This is the lower of two plates, 40 mm apart, that join a cleaning drone's arms and legs in wet outdoor use, 300 a year, inside a 284 × 312 mm shell with cut corners. From its centre (y rearward) it takes arm forks at (±93.5, ±128.2), pointing outward 28° off x, each with M4 screws on 24 × 22 mm and two 4 mm dowels 22 apart; leg blocks 35 mm wide at (±120, 0), with M4 on 16 × 22 and dowels 24 apart; M3 posts at (±39, ±149.5) and (±135.5, ±41); M4 hangers at (±102, ±80); M3 board standoffs at (±48, ±48); M4 lead clips at (±125, ±52); 6.35 mm antenna sockets at (±125, 76); 34 × 16 mm battery sockets at (±30, 129), with M3 at ±23; M3 rail screws from below at (±9, ±80) and (±89, ±80); and a swinging 2 mm latch cam at (0, 147), whose hatch shuts on the plate's rear edge at y = 155.5. In its plane an arm puts in 1.5 kN, a leg 4 kN. The hangers help to carry 17.4 kg of batteries and payload below it, which a hard landing makes 4.5 times as heavy.

The large loads lie in the plate's plane, so a thin flat sheet does the work. The hangers pull square to it: 17.4 kg on four is 43 N each, and midway on a strip 40 mm wide, over the 98 mm between leg block and fork, that makes 40 MPa at rest and 180 MPa in a hard landing, three quarters of the sheet's yield, even if the four carried it alone. At a leg block, the two screw holes leave 26 of its 35 mm, and 4 kN over 26 × 2 mm is 77 MPa, which 6061-T6 carries easily. I laser-cut it from 2 mm sheet and anodise it.

The beam is accurate enough for screw clearance, but the dowels set where the forks and leg blocks stand, so their 4.1 mm holes are drilled in a jig. The rail screws come from below into threads tapped in the sheet. Board standoffs and lead-clip nuts are self-clinching, which spares loose nuts inside a closed bay.

I cut only one window, 76 × 66 mm with 12 mm corners, in the middle. The plate stays whole round the leg blocks and the forks, and under the leads. The latch cam swings through a 32 × 3 mm slot and pulls on its edge. Four 4.5 mm holes near the front and rear edges let water out.

CAD program (FreeCAD, mm):

```python
"""Lower deck."""

import math
import FreeCAD as App
import Part
from FreeCAD import Vector

CLEAR = {3: 3.4, 4: 4.5, 5: 5.5}
CLINCH = {3: (4.2, 6.3, 1.5), 4: (5.4, 7.9, 2), 5: (6.4, 8.7, 2)}  # self-clinching nuts: shank, body, height
SHELL_X, SHELL_Y, SHELL_CUT_X, SHELL_CUT_Y = 144, 158, 103, 118
SHELL_DRAFT = 3
DECK_GAP, DECK_T, DECK_INSET, DECK_R = 40, 2, 2.5, 2
DECK_OUT = DECK_GAP / 2 + DECK_T
END_WALL_Y = 153.5
SIDE_WALL_X = 139.5
DECK_DRAINS = [(x, y) for x in (-62, 62) for y in (-149, 149)]  # near the front and rear edges
POST = 8
END_POST_X = 39
SIDE_POST_Y = 41
WINDOW_R = 12
LOWER_WINDOW = (0, 0, 76, 66)  # x, y, width, length; the deck stays whole for the legs and under the leads
FRAME_DOWEL_HOLE = 4.1
PIVOT_X, PIVOT_Y, PIVOT_OFFSET = 155, 136, 22
ARM_ANGLE = 28
BLOCK_SCREWS, BLOCK_DOWELS = [(x, y) for x in (-70, -46) for y in (-11, 11)], [(-58, y) for y in (-11, 11)]
CORNERS = {"front right": (1, -1), "rear right": (1, 1), "rear left": (-1, 1), "front left": (-1, -1)}
LEG_BLOCK_X = 120
LEG_BLOCK_HOLES, LEG_BLOCK_DOWELS = [(x, y) for x in (-8, 8) for y in (-11, 11)], [(0, y) for y in (-12, 12)]
BRACKET_TOP_SCREWS = [(LEG_BLOCK_X + x, y) for x, y in LEG_BLOCK_HOLES]
PACK_W = 91.5
PACK_PLAY = 0.5
RAIL_T = 3
RAIL_SCREW_X = 9
RAIL_SCREW_Y = 80
PACK_X = (PACK_W + PACK_PLAY) / 2 + RAIL_T
RAIL_SCREWS = [(side * x, y) for side in (1, -1) for x in (RAIL_SCREW_X, 2 * PACK_X - RAIL_SCREW_X) for y in (-RAIL_SCREW_Y, RAIL_SCREW_Y)]
PILLAR_X = 102
PILLAR_Y = 80
PILLARS = [(x, y) for x in (-PILLAR_X, PILLAR_X) for y in (-PILLAR_Y, PILLAR_Y)]
HATCH_T = 1.5
LATCH_DROP = 22
CAM_GRIP = 9
CAM_L = 26
CAM_SLOT = (32, 3)
BATTERY_SOCKET_X, BATTERY_SOCKET_Y = 30, 129
QS8_W = 34
QS8_T = 16
QS8_EAR = 23
SOCKET_SCREWS = [(side * BATTERY_SOCKET_X + x, BATTERY_SOCKET_Y) for side in (1, -1) for x in (-QS8_EAR, QS8_EAR)]
BOARD_SCREWS = [(x, y) for x in (-48, 48) for y in (-48, 48)]
P_CLIP_X = 112
P_CLIP_Y = 52
P_CLIP_SCREW = 13
P_CLIP_SCREWS = [(sx * (P_CLIP_X + P_CLIP_SCREW), sy * P_CLIP_Y) for sx, sy in CORNERS.values()]
ANTENNAS = [(x, 76) for x in (125, -125)]
SMA_D = 6.35


def sin(degrees):
    return math.sin(math.radians(degrees))


def cos(degrees):
    return math.cos(math.radians(degrees))


def both_sides(places):
    return list(dict.fromkeys((side * x, *rest) for x, *rest in places for side in (1, -1)))


def on_arm(corner, x, y):
    """A point of an arm's own plane, laid flat, with x out along the arm."""
    sx, sy = CORNERS[corner]
    along, aside = Vector(sx * cos(ARM_ANGLE), sy * sin(ARM_ANGLE), 0), Vector(sx * sin(ARM_ANGLE), -sy * cos(ARM_ANGLE), 0)
    point = Vector(sx * PIVOT_X, sy * PIVOT_Y, 0) + along * x + aside * (y - PIVOT_OFFSET)
    return point.x, point.y


FORK_SCREWS = [on_arm(corner, x, y) for corner in CORNERS for x, y in BLOCK_SCREWS]
FORK_DOWELS = [on_arm(corner, x, y) for corner in CORNERS for x, y in BLOCK_DOWELS]
LEG_DOWELS = [(side * LEG_BLOCK_X + x, y) for side in (1, -1) for x, y in LEG_BLOCK_DOWELS]
POSTS = [(x, side * (END_WALL_Y - POST / 2)) for side in (-1, 1) for x in (-END_POST_X, END_POST_X)]
POSTS += [(side * (SIDE_WALL_X - POST / 2), y) for side in (1, -1) for y in (-SIDE_POST_Y, SIDE_POST_Y)]
DOOR = App.Placement(Vector(0, SHELL_Y - DECK_INSET, -DECK_OUT), App.Rotation(Vector(1, 0, 0), -SHELL_DRAFT))  # the hatch's inner face, where it shuts on the lower deck's edge

thickness = DECK_T
CUT_Z, CUT_H = -1, thickness + 2  # cutters stand proud of both faces


def fillet_upright(shape, radius):
    return shape.makeFillet(radius, [e for e in shape.Edges if e.BoundBox.ZLength > 1])


def block(x, y, w, length):
    return Part.makeBox(w, length, CUT_H, Vector(x - w / 2, y - length / 2, CUT_Z))


def slot(x, y, length, width):
    r = width / 2
    left, right = x - length / 2 + r, x + length / 2 - r
    a, b = Vector(left, y - r, CUT_Z), Vector(right, y - r, CUT_Z)
    c, d = Vector(right, y + r, CUT_Z), Vector(left, y + r, CUT_Z)
    wire = Part.Wire([
        Part.LineSegment(a, b).toShape(),
        Part.Arc(b, Vector(right + r, y, CUT_Z), c).toShape(),
        Part.LineSegment(c, d).toShape(),
        Part.Arc(d, Vector(left - r, y, CUT_Z), a).toShape(),
    ])
    return Part.Face(wire).extrude(Vector(0, 0, CUT_H))


def holes(*groups):
    return [Part.makeCylinder(d / 2, CUT_H, Vector(x, y, CUT_Z)) for d, places in groups for x, y in places]


def octagon(inset=0.0):
    dx, dy = SHELL_X - SHELL_CUT_X, SHELL_Y - SHELL_CUT_Y
    slant = math.hypot(dx, dy)
    x, y = SHELL_X - inset, SHELL_Y - inset
    cut_x = SHELL_CUT_X - inset * (slant - dx) / dy
    cut_y = SHELL_CUT_Y - inset * (slant - dy) / dx
    half = [(cut_x, -y), (x, -cut_y), (x, cut_y), (cut_x, y)]
    points = [Vector(px, py, 0) for px, py in half + [(-px, -py) for px, py in half]]
    return Part.Face(Part.makePolygon(points + points[:1]))


deck = fillet_upright(octagon(DECK_INSET).extrude(Vector(0, 0, thickness)), DECK_R)

behind_cam = max(DOOR.multVec(Vector(0, HATCH_T - CAM_GRIP, z)).y for z in (0, CAM_L - LATCH_DROP))

cut_outs = [fillet_upright(block(*LOWER_WINDOW), WINDOW_R)]
cut_outs += holes((CLEAR[4], FORK_SCREWS + both_sides(BRACKET_TOP_SCREWS)), (CLEAR[3], POSTS), (FRAME_DOWEL_HOLE, FORK_DOWELS),
                  (CLEAR[4], PILLARS + DECK_DRAINS), (CLINCH[3][0], BOARD_SCREWS), (CLINCH[4][0], P_CLIP_SCREWS), (CLEAR[3], SOCKET_SCREWS),
                  (FRAME_DOWEL_HOLE, LEG_DOWELS), (3, RAIL_SCREWS), (SMA_D + 0.15, ANTENNAS))
cut_outs += [block(x, y, QS8_W + 0.4, QS8_T + 0.4) for x, y in both_sides([(BATTERY_SOCKET_X, BATTERY_SOCKET_Y)])]
cut_outs.append(slot(0, behind_cam - CAM_SLOT[1] / 2, *CAM_SLOT))

result = deck.cut(cut_outs)
Part.show(result)
```
